An X-ray column (230 kg, tipping moment 0.35 kN m) rides along this floor rail, indoors. 120 a year. Datum: mid-length, centre line, floor.

- Guides: two size 20 rails, 2427 long, centred at x -50, y ±115, undersides at z 12; M5 every 60. Their blocks, 44 wide, pass from z 16.6 up.
- Rack 20 x 20, centred at x -125: underside z 9, front face y 165; M5 from behind at z 16, every 300.
- Buffer blocks: on the guide lines at z 13.5, starting 1235 either side of x -50; M8 at 24 and 44 from there.
- Cover: rests at z 98; M5 at x ±430 and ±1290, y ±45.
- Sensor flags: upright face y 70, x -1140 and 1040, z 59; two M4, 36 apart.
- End brackets: at x ±1355; M5 at y ±59, z 18.
- Trolley plates pass outward from y ±79 between z 41 and 55.
- Earth: M5 at x -1330, y 176.
- M12 floor anchors.

Nearly every interface runs the full length, so the section can carry them all. 120 lengths of 2.71 m are about 325 m a year, enough for a die. I extrude 6063-T6.

- A 9 mm floor, 370 wide, ties everything together. A hollow spine, 140 wide with 5 mm walls, rises to z 98 for the cover and offers its side to the flags. Its roof is 7 mm, for the M5 threads.
- Pads under the guides are extruded to 13.5 mm. Pockets 1.5 deep are milled in one set-up, 0.4 wider than the guide, so each guide is pushed against a straight wall. The unmilled ends carry the buffer blocks at the right height.
- A 12 mm rib stands against the rack's front face and takes its screws.
- Screw ports for the end brackets come with the section.
- Eight 14 mm anchor holes lie in the floor strips beside the pads. Six are clear of the guides and their blocks, nuts included. The two at x ±440 behind the spine lie where the blocks pass: in line with the end holes, at y 83, an M12 nut's corner would reach y 93.4, and 1 mm more with the hole's play, but the blocks' sides pass at y 93. So these two are countersunk 27 mm across, for M12 countersunk screws in internally threaded anchors, and lie at y 84.5, where the countersinks clear the spine and the pad by 1 mm each. The anchors are too thick for a 14 mm hole, so they are set flush in the concrete before the rail is laid; the screws' heads then lie flush with the 9 mm floor, under the blocks.
- The front edge carries a grooved lip, 37 high, which stays under the trolley's plates.

The part in FreeCAD (millimetres):

```python
"""Rail base."""

import math
import FreeCAD as App
import Part
from FreeCAD import Vector

SLAB = 12.7
BUFFER_H = 20
STOP_BLOCK_HOLES = (24, 44)
OVERRUN = 10  # of a rail past its block, more than a buffer gives
SEAT_DEEP, SEAT_PLAY, SEAT_R = 1.5, 0.4, 9.525  # a rail's milled seat
FACED = 0.5
SENSOR_H = 10
LIMIT_AHEAD = 20  # a limit sensor switches so far before the buffer, and the servo creeps from there
G20_WIDTH, G20_TOP, G20_BLOCK_L = 20, 30, 77.5  # a profile rail and its block, ISO 12090
TRAVEL_GEAR_MODULE = 2
RAIL_HALF, RAIL_W, RAIL_H = 1355, 370, 102
RAIL_SLOT, RAIL_GROOVE, RAIL_GROOVE_D = (37, 57), (9, 21), 8
RAIL_FLOOR, RAIL_SEAT, RAIL_LIP, RAIL_ROOF = 9, 12, 12, 4
SPINE_HALF, SPINE_WALL, SPINE_TOP = 70, 5, 7
RAIL_PORT = (59, 18)
RAIL_ANCHORS, ANCHOR_D = [(x, -152) for x in (-1310, -440, 440, 1310)] + [(x, 83) for x in (-1310, 1310)], 14
SUNK_ANCHORS, ANCHOR_SINK_D = [(x, 84.5) for x in (-440, 440)], 27  # for M12 countersunk screws, as the guides' blocks would strike nuts here
TRAVEL = (-1100, 1000)  # of the column's axis
TRAVEL_MID = sum(TRAVEL) / 2
GUIDE_Y, BLOCK_X, GUIDE_PITCH = 115, 115, 60
RACK_Y = 165
RACK_RIB = 12
RACK_SCREW_Z = 16
PINION_X = -75
FLAG, FLAG_HOLES, TRAVEL_SENSOR_X = (60, 20), 36, 30  # steel targets at the rail's ends
COLUMN_X, TROLLEY_HALF = 553, 165
WING_Z = RAIL_SEAT + G20_TOP - FACED
X, Y, Z = Vector(1, 0, 0), Vector(0, 1, 0), Vector(0, 0, 1)
SIDES = (-1, 1)


def row(first, last, pitch):
    """As many places at that pitch as fit between first and last, centred."""
    count = int((last - first) // pitch) + 1
    return [(first + last) / 2 + (k - (count - 1) / 2) * pitch for k in range(count)]


def blend(before, corner, after, radius):
    """Start, middle and end of the arc that rounds a square corner."""
    a, b = (before - corner).normalize(), (after - corner).normalize()
    return corner + a * radius, corner + (a + b) * (radius * (1 - math.sqrt(0.5))), corner + b * radius


def outline(*points):
    """A face inside corners (u, v) or (u, v, radius)."""
    at, stops = [Vector(p[0], p[1], 0) for p in points], []
    for k, p in enumerate(points):
        stops.append(blend(at[k - 1], at[k], at[(k + 1) % len(at)], p[2]) if len(p) > 2 else (at[k],))
    edges = []
    for k, stop in enumerate(stops):
        if len(stop) > 1:
            edges.append(Part.Arc(*stop).toShape())
        edges.append(Part.LineSegment(stop[-1], stops[(k + 1) % len(stops)][0]).toShape())
    return Part.Face(Part.Wire(edges))


def mirrored(*half):
    """The corners of a face that is symmetric about u = 0, from those of its right half."""
    return (*half, *((-p[0], *p[1:]) for p in half[::-1]))


def span(u0, u1, v0, v1, radius):
    return outline((u0, v0, radius), (u1, v0, radius), (u1, v1, radius), (u0, v1, radius))


def bore(diameter, length, way, *points):
    return [Part.makeCylinder(diameter / 2, length, p, way) for p in points]


def flat(points, z):
    return [Vector(x, y, z) for x, y in points]


def lengthwise(section):
    """The section, drawn in y and z, over the whole length of the rail."""
    solid = section.extrude(Z * (2 * RAIL_HALF))
    solid.Placement = App.Placement(Vector(-RAIL_HALF, 0, 0), App.Rotation(Vector(1, 1, 1), 120))
    return solid


TRAVEL_GUIDE_L = math.floor(TRAVEL[1] - TRAVEL[0] + 2 * BLOCK_X + G20_BLOCK_L) + 2 * OVERRUN
TRAVEL_GUIDES = [Vector(TRAVEL_MID, side * GUIDE_Y, RAIL_SEAT) for side in SIDES]
TRAVEL_STOP_X = (TRAVEL[1] - TRAVEL[0]) / 2 + TROLLEY_HALF + BUFFER_H
FLAGS = [Vector(end + side * (TRAVEL_SENSOR_X - LIMIT_AHEAD + FLAG[0] / 2), SPINE_HALF, WING_Z + SLAB + SENSOR_H / 2) for end, side in zip(TRAVEL, SIDES)]
RACK_PITCH = math.pi * TRAVEL_GEAR_MODULE
RACK_X = COLUMN_X + PINION_X - round((COLUMN_X - TRAVEL_MID) / RACK_PITCH) * RACK_PITCH
EARTH = Vector(-1330, 176, RAIL_FLOOR)


def rail_base_profile():
    half, seat = RAIL_W / 2, G20_WIDTH / 2 + 6
    seat_top, rib_top, spine_top = RAIL_SEAT + SEAT_DEEP, RACK_SCREW_Z + 7, RAIL_H - RAIL_ROOF
    body = lengthwise(outline(
        (-half, 0), (half, 0), (half, RAIL_FLOOR),
        (RACK_Y, RAIL_FLOOR), (RACK_Y, rib_top), (RACK_Y - RACK_RIB, rib_top), (RACK_Y - RACK_RIB, RAIL_FLOOR),
        # seats of the guides, with the spine between them
        (GUIDE_Y + seat, RAIL_FLOOR), (GUIDE_Y + seat, seat_top), (GUIDE_Y - seat, seat_top), (GUIDE_Y - seat, RAIL_FLOOR),
        (SPINE_HALF, RAIL_FLOOR), (SPINE_HALF, spine_top, 3), (-SPINE_HALF, spine_top, 3), (-SPINE_HALF, RAIL_FLOOR),
        (seat - GUIDE_Y, RAIL_FLOOR), (seat - GUIDE_Y, seat_top), (-seat - GUIDE_Y, seat_top), (-seat - GUIDE_Y, RAIL_FLOOR),
        # front lip
        (RAIL_LIP - half, RAIL_FLOOR), (RAIL_LIP - half, RAIL_SLOT[0], 1), (-half, RAIL_SLOT[0], 1),
        (-half, RAIL_GROOVE[1]), (RAIL_GROOVE_D - half, RAIL_GROOVE[1]), (RAIL_GROOVE_D - half, RAIL_GROOVE[0]), (-half, RAIL_GROOVE[0]),
    ))
    inside, step = SPINE_HALF - SPINE_WALL, 2 * RAIL_PORT[0] - SPINE_HALF + SPINE_WALL
    hollow = lengthwise(outline(*mirrored((step, RAIL_FLOOR, 2), (step, RAIL_PORT[1] + 6, 3), (inside, RAIL_PORT[1] + 6, 2), (inside, spine_top - SPINE_TOP, 4))))
    ports = bore(4.2, 2 * RAIL_HALF, X, *(Vector(-RAIL_HALF, side * RAIL_PORT[0], RAIL_PORT[1]) for side in SIDES))  # M5 ports
    return body.cut([hollow] + ports)


def threads():
    """Threads at their major diameter."""
    holes = []
    for guide in TRAVEL_GUIDES:
        holes += bore(5, RAIL_SEAT, -Z, *(guide + X * x for x in row(8 - TRAVEL_GUIDE_L / 2, TRAVEL_GUIDE_L / 2 - 8, GUIDE_PITCH)))
        holes += bore(8, RAIL_SEAT + SEAT_DEEP, -Z, *(guide + Vector(side * (TRAVEL_STOP_X + x), 0, SEAT_DEEP) for side in SIDES for x in STOP_BLOCK_HOLES))
    holes += bore(4, SPINE_WALL, -Y, *(flag + X * (side * FLAG_HOLES / 2) for flag in FLAGS for side in SIDES))
    holes += bore(5, RACK_RIB, -Y, *(Vector(RACK_X + x, RACK_Y, RACK_SCREW_Z) for x in row(-1060, 1060, 300)))
    holes += bore(5, SPINE_TOP, -Z, *flat([(x, y) for x in row(-1300, 1300, 860) for y in (-45, 45)], RAIL_H - RAIL_ROOF))
    for end in SIDES:
        holes += bore(5, 16, X * -end, *(Vector(end * RAIL_HALF, side * RAIL_PORT[0], RAIL_PORT[1]) for side in SIDES))
    holes += bore(5, RAIL_FLOOR, -Z, EARTH)
    return holes


def make_rail_base():
    base = rail_base_profile()
    base = base.cut(bore(ANCHOR_D, RAIL_FLOOR, Z, *flat(RAIL_ANCHORS + SUNK_ANCHORS, 0)))
    sink = (ANCHOR_SINK_D - ANCHOR_D) / 2  # depth of a 90 degree countersink
    base = base.cut([Part.makeCone(ANCHOR_D / 2, ANCHOR_SINK_D / 2, sink, p, Z) for p in flat(SUNK_ANCHORS, RAIL_FLOOR - sink)])
    # Pockets milled in one set-up; each rail is pushed against its pocket's wall.
    seat = span(-TRAVEL_GUIDE_L / 2 - SEAT_R, TRAVEL_GUIDE_L / 2 + SEAT_R, -G20_WIDTH / 2, G20_WIDTH / 2 + SEAT_PLAY, SEAT_R).extrude(Z * SEAT_DEEP)
    base = base.cut([seat.translated(guide) for guide in TRAVEL_GUIDES])
    return base.cut(threads())


result = make_rail_base()
Part.show(result)
```
